The control cabinet under our outdoor breaker needs its front wall, with the doorway in it. Datum: the middle of the bottom edge, on the outer face.

- The cabinet is 1162 mm wide and 895 mm high.
- The side walls are 2.5 mm steel sheets, flush with the cabinet's sides. Their front edges stand 30 mm behind the datum.
- The cabinet's bottom is a 2.5 mm steel pan, level with the datum. Its rim stands 25 mm high against the wall's inner face and is welded to it.
- A raised steel collar, 780 mm square inside, surrounds the doorway. Its middle is 456 mm up.
- The housing's floor lies on top. Its four M10 bolts come down from above, 27 mm behind the face, at 165 and 495 mm to each side.
- Two steel hinge posts stand on the face, 467 mm to the left.

The door weighs about 20 kg. When it is shut, its seal makes the posts pull outward with 0.7 kN in all. Expect rain and –30 to +40 °C. Quantity: 300 a year.

A wall with a 780 mm doorway is mostly frame: 191 mm remain at each side, 66 mm below and only 49 mm above. The folds have to make that frame stiff.

I use 2.5 mm S235, laser-cut and folded. It matches the side walls, so the sheets butt flush, and it takes the welds of collar and posts. The cabinet is powder coated after welding.

Both sides fold back 30 mm to meet the side walls. Each corner is then a bend, which stiffens the strip beside the doorway, and the seam lies on a flat face.

The top folds back 45 mm, which turns the 49 mm strip over the doorway into an angle and gives the floor a seat. Four 14 mm holes in it take self-clinching M10 nuts, so the floor's bolts can be tightened from above with nobody holding a nut. The holes lie 27 mm behind the face, clear of the bend.

The lower edge stays flat. The rim of the cabinet's bottom, welded behind it, stiffens the 66 mm strip under the doorway.

The folds alone leave both top corners open. The top fold ends 7.5 mm short of each side, and the side folds end 5 mm below the top. That makes a slot 5 mm high under the floor, which runs back 46 mm to the side wall's own top fold and would let in spray and insects. So a steel filler 5 mm high, 7.5 mm wide and 46 mm long closes each corner. Its last 16 mm lie on the side wall's upper edge. It is welded all round to the folds and the side wall, and dressed flush before the cabinet is coated.

The model, in build123d:

```python
"""Cabinet front."""

import math
from build123d import *

X, Y, Z = Vector(1, 0, 0), Vector(0, 1, 0), Vector(0, 0, 1)


def spaced(count, pitch, middle=0):
    return [middle + (k - (count - 1) / 2) * pitch for k in range(count)]


CLINCH_HOLE = 14
FLOOR_Z = 990
WALL_T, WALL_R = 2.5, 2.5  # sheet and inside bend radius
WALL_BEND = WALL_T + WALL_R
CAB_HALF_W, CAB_HALF_D, CAB_Z = 581, 600, 95
CAB_H, CAB_RETURN, CAB_FLANGE = FLOOR_Z - CAB_Z, 30, 45
CAB_BOLTS, CAB_BOLT_Y = spaced(4, 330), CAB_HALF_D - 27
DOOR_Z = 551
DOORWAY = 390


def at(point, z_dir=Z, x_dir=None):
    return Plane(point, x_dir or (Y if abs(z_dir.X) > 0.9 else X), z_dir).location


def outline(corners, plane=Plane.XY):
    """A polygon of corners (u, v) or (u, v, radius)."""
    with BuildSketch(plane) as shape:
        Polygon(*[corner[:2] for corner in corners], align=None)
        for radius in sorted({corner[2] for corner in corners if len(corner) > 2}):
            points = shape.vertices()
            fillet([min(points, key=lambda p: math.dist((p.X, p.Y), corner[:2])) for corner in corners if corner[2:] == (radius,)], radius)
    return shape.sketch


def folded(line, t, r, plane=Plane.XY):
    """The section of a bent sheet: one face follows the line, and the metal lies to its left."""
    points = [Vector(p) for p in line]
    lefts = [Z.cross(b - a).normalized() for a, b in zip(points, points[1:])]
    face, back = [], []
    for point, before, after in zip(points, lefts[:1] + lefts, lefts + lefts[-1:]):
        turn = before.cross(after).Z
        radii = ((), ()) if abs(turn) < 1e-6 else ((r + t,), (r,)) if turn > 0 else ((r,), (r + t,))
        behind = point + (before + after) * (t / (1 + before.dot(after)))
        face.append((point.X, point.Y, *radii[0]))
        back.append((behind.X, behind.Y, *radii[1]))
    return outline(face + back[::-1], plane)


def trough(half, height, t, r, plane):
    return folded([(-half, height), (-half, 0), (half, 0), (half, height)], t, r, plane)


def drill(d, points, along=Z, depth=None):
    """Holes through all, or to a depth from the points."""
    with Locations(*[at(point, along) for point in points]):
        Hole(d / 2, depth)


def cabinet_end():
    """Front or back: the outer face on y = 0, folded toward +y."""
    extrude(trough(CAB_HALF_W, CAB_RETURN, WALL_T, WALL_R, Plane.XY), CAB_H - WALL_BEND)
    extrude(folded([(CAB_FLANGE, CAB_H), (0, CAB_H), (0, CAB_H - 20)], WALL_T, WALL_R, Plane.YZ), CAB_HALF_W - WALL_BEND - WALL_T, both=True)
    drill(CLINCH_HOLE, [(x, CAB_HALF_D - CAB_BOLT_Y, CAB_H) for x in CAB_BOLTS])
    inside, back = CAB_HALF_W - WALL_BEND - WALL_T, CAB_FLANGE + 1
    for s in (-1, 1):  # fillers, welded into the top corners as far as the side wall's own fold
        filler = outline([(s * inside, 0), (s * CAB_HALF_W, 0, WALL_BEND), (s * CAB_HALF_W, back), (s * inside, back)], Plane.XY.offset(CAB_H - WALL_BEND))
        extrude(filler, WALL_BEND, dir=Z)


with BuildPart() as piece:
    cabinet_end()
    with Locations((0, 0, DOOR_Z - CAB_Z)):
        Box(2 * DOORWAY, 4 * WALL_T, 2 * DOORWAY, mode=Mode.SUBTRACT)

result = piece.part
```
